Needed: the front half of a clamp that holds a cultivator's tine head at its depth. 10,000 a year.

The clamp squeezes two parallel steel strips, each 3 mm thick, with a 15 mm gap between them. An M10 bolt runs forward through the gap, and this piece sits between the strips' front edges and a flange nut 21.8 mm in diameter. The strips are 27.4 mm from front to rear.

When the nut is slack, the clamp slides along the strips. At its lowest settings it passes a cross bolt whose head and nut stand outside the strips and reach 7.5 mm from their centre line. The piece must not foul them.

The clamp force is about 5 kN. Under it the strips must not be able to spread apart freely. The parts are often wet and muddy, and the nut is loosened many times a season.

A flat washer would bridge the gap but let the strips splay, so this one is a short channel with its two edges turned back over them. It is 2.5 mm S235, made in a progressive die, 30 mm wide and 32 mm long, and zinc plated.

The inside width is 25 mm over strips that measure 21 mm across. That leaves 2 mm each side, so the piece slides freely when slack and still limits any spreading.

The nut's 21.8 mm flange reaches over both strips, so the force goes almost straight through the sheet. Under the flange about 65 mm² of edge carries 5 kN, or 77 MPa, and S235 is enough.

The turned edges are 8 mm high over all and reach 5.5 mm along the strips. They stop 8.2 mm from the centre line, 0.7 mm clear of the cross bolt's head and nut. The hole is 10.5 mm, and the flange corners are rounded to 2 mm.

CAD program (OpenSCAD, mm):

```openscad
// Formed washer.

$fn = 96;

SHEET = 2.5;
FOLD_R = 2;
M10_HOLE = 10.5;
CHANNEL_W = 30;
CHANNEL_CORNER = 2;
CHANNEL_H = 8;  // the flanges pass the corners of the cross bolt's head and nut
CLIP_L = 32;

eps = 0.01;

// A rectangle standing on y = 0, centred in x, with its two lower corners rounded.
module round_bottomed(width, height, r) {
    hull() {
        for (side = [-1, 1])
            translate([side * (width / 2 - r), r])
                circle(r);
        translate([-width / 2, r])
            square([width, height - r]);
    }
}

// A U along x, its back on z = 0, with rounded corners on its flanges.
module channel(above, below) {
    length = above + below;
    intersection() {
        translate([-above, 0, 0])
            rotate([90, 0, 90])
                linear_extrude(length)
                    difference() {
                        round_bottomed(CHANNEL_W, CHANNEL_H, FOLD_R + SHEET);
                        translate([0, SHEET])
                            round_bottomed(CHANNEL_W - 2 * SHEET, CHANNEL_H - SHEET + eps, FOLD_R);
                    }
        // side view, with the flange corners at the top
        translate([(below - above) / 2, 0, CHANNEL_H])
            rotate([-90, 0, 0])
                linear_extrude(CHANNEL_W + 2 * eps, center = true)
                    round_bottomed(length, CHANNEL_H + eps, CHANNEL_CORNER);
    }
}

module washer() {
    difference() {
        channel(CLIP_L / 2, CLIP_L / 2);
        translate([0, 0, -eps])
            cylinder(d = M10_HOLE, h = CHANNEL_H + 2 * eps);
    }
}

washer();
```
